Shaft of a mower's blade motor: it carries the rotor above and the blade below. Datum: the motor's mounting face; z up, in mm.

- Ball bearings 12 × 28 × 8 at z 7 to 15 and z 50 to 58.
- Lip seal for a 12 mm shaft at z 0 to 5. It is fitted last, over the lower end.
- Rotor: 14 mm bore, z 20 to 44, bonded on.
- Blade hub: pushed on from below, up to z -1. It needs a 12 mm seat down to z -8.5 and an 11 mm seat below that, both keyed against turning. Two spring latches must catch between z -32 and -28, about 1.2 deep.
- Blade: z -37 to -34.
- 0.48 N·m at 4,000 rpm, 0.9 N·m peak; 100 N sideways at the blade when it strikes a root.
- Wet grass below the seal.
- 40,000 a year, two per mower.

Wet grass reaches the lower end and the seal needs a smooth, rust-free track, so the shaft is stainless. Grade 303 cuts freely, which suits turning 40,000 a year from bar.

The thickest part, 14 mm, lies between the bearings. It carries the rotor, and its lower shoulder at z 15 rests on the lower bearing's inner ring. From there the diameters fall to 12 and then 11 mm, so bearing, seal and hub all pass over the lower end. A 1.6 mm chamfer there leads bearing and hub on. The seal needs more: the groove's sharp edges and the square ends of the flats at z -1, 1 mm high, would cut its lip. It is therefore fitted over a thin, smooth sleeve with a tapered nose, which covers the shaft from its lower end up to z 0 and is then drawn off.

Milled flats turn the hub, 10 mm across on the 12 mm seat and 9 mm on the 11 mm one. They stop at z -1, so the seal's lip runs on a full round. A groove 6.4 mm in diameter, from z -32 to -28, takes the latches.

With 100 N at the blade, the shaft sees 100 × 46.5 / 170 = 27 MPa at the lower bearing.

CAD program (CadQuery, mm):

```python
"""Spindle."""

import cadquery as cq

SHAFT = 12
BEARING_W = 8
SEAL_W = 5
FLATS = 10
CAN_H = 58
ROTOR_SEAT = 14
HUB_TOP = -1
SPINDLE_END = -35

LOWER_BEARING, UPPER_BEARING = SEAL_W + 2, CAN_H - BEARING_W
SPINDLE_STEP, TIP_D, TIP_FLATS, SPINDLE_GROOVE, SPINDLE_POINT = -8.5, 11, 9, (6.4, -32, -28), 1.6

r, tip, seat, (groove, g0, g1), end = SHAFT / 2, TIP_D / 2, ROTOR_SEAT / 2, SPINDLE_GROOVE, SPINDLE_END
low, top = LOWER_BEARING + BEARING_W, UPPER_BEARING - 0.2
turned = [(0, end), (tip - SPINDLE_POINT, end), (tip, end + SPINDLE_POINT), (tip, g0), (groove / 2, g0), (groove / 2, g1), (tip, g1), (tip, SPINDLE_STEP), (r, SPINDLE_STEP + r - tip),
          (r, low), (seat, low), (seat, top), (r, top), (r, CAN_H - 0.5), (r - 0.5, CAN_H), (0, CAN_H)]
part = cq.Workplane("XZ").polyline(turned).close().revolve(360, (0, 0), (0, 1))
for flats, shoulder in ((FLATS, HUB_TOP), (TIP_FLATS, SPINDLE_STEP)):
    part = part.cut(
        cq.Workplane("XY", origin=(0, 0, end))
        .pushPoints([(0, -(flats + 4) / 2), (0, (flats + 4) / 2)])
        .rect(20, 4)
        .extrude(shoulder - end)
    )

result = part
```
